Two equal weights give a toy's gyroscope wheel its inertia. At 4,300 rpm the pair must hold at least 0.05 N·m·s.

All radii are from the spin axis. The wheel's plastic wall leaves a radius of 46.7 mm free, and a fixed motor cover inside reaches 35 mm. The pair may take 5 mm of height.

Three moulded pins, 2.36 mm across and 3.9 long, stand at radius 41.8 at 60, 180 and 300°. They locate the weights, though their radius varies a little with the plastic's shrinkage. Three 2 mm screws pass at the same radius at 0, 120 and 240°.

The weights must run true, or the wheel shakes. Dry indoor use; 120,000 a year.

Inertia grows with the square of the radius, so the steel goes as far out as the wall allows: 46.4 mm outside and 37.2 inside, 2.2 mm clear of the motor cover.

At 2 mm thick each ring weighs about 37 g. The pair has 0.075 × (0.0372² + 0.0464²)/2 = 1.33e-4 kg·m², or 0.06 N·m·s at speed.

Six radial slots, 3 × 2.3 mm, take pins and screws. The pins are tight across the slots but free along them, so three of them centre the ring whatever the plastic's shrinkage. Six equal slots also let it go on at any step of 60°.

DC01 sheet is cheap and dense. One stroke of a compound die cuts bore, slots and rim together, which keeps them concentric.

The model, in FreeCAD:

```python
"""Weight ring."""

import FreeCAD as App
import Part
from FreeCAD import Vector

CLEAR_D = 2.3
RING_R = (37.2, 46.4)
RING_T = 2
RING_HOLE_R = 41.8
RING_SLOT_L = 3  # three pins, tight across radial slots, centre the rings whatever the plastic wheel's shrinkage
RING_SCREWS, RING_PINS = (0, 120, 240), (60, 180, 300)

ring = Part.makeCylinder(RING_R[1], RING_T).cut(Part.makeCylinder(RING_R[0], RING_T))

r = CLEAR_D / 2
x0 = RING_HOLE_R - RING_SLOT_L / 2
x1 = RING_HOLE_R + RING_SLOT_L / 2
outline = [
    Part.LineSegment(Vector(x0 + r, -r, 0), Vector(x1 - r, -r, 0)),
    Part.Arc(Vector(x1 - r, -r, 0), Vector(x1, 0, 0), Vector(x1 - r, r, 0)),
    Part.LineSegment(Vector(x1 - r, r, 0), Vector(x0 + r, r, 0)),
    Part.Arc(Vector(x0 + r, r, 0), Vector(x0, 0, 0), Vector(x0 + r, -r, 0)),
]
slot = Part.Face(Part.Wire([c.toShape() for c in outline])).extrude(Vector(0, 0, RING_T))

for angle in RING_SCREWS + RING_PINS:
    ring = ring.cut(slot.rotated(Vector(0, 0, 0), Vector(0, 0, 1), angle))

result = ring
Part.show(result)
```
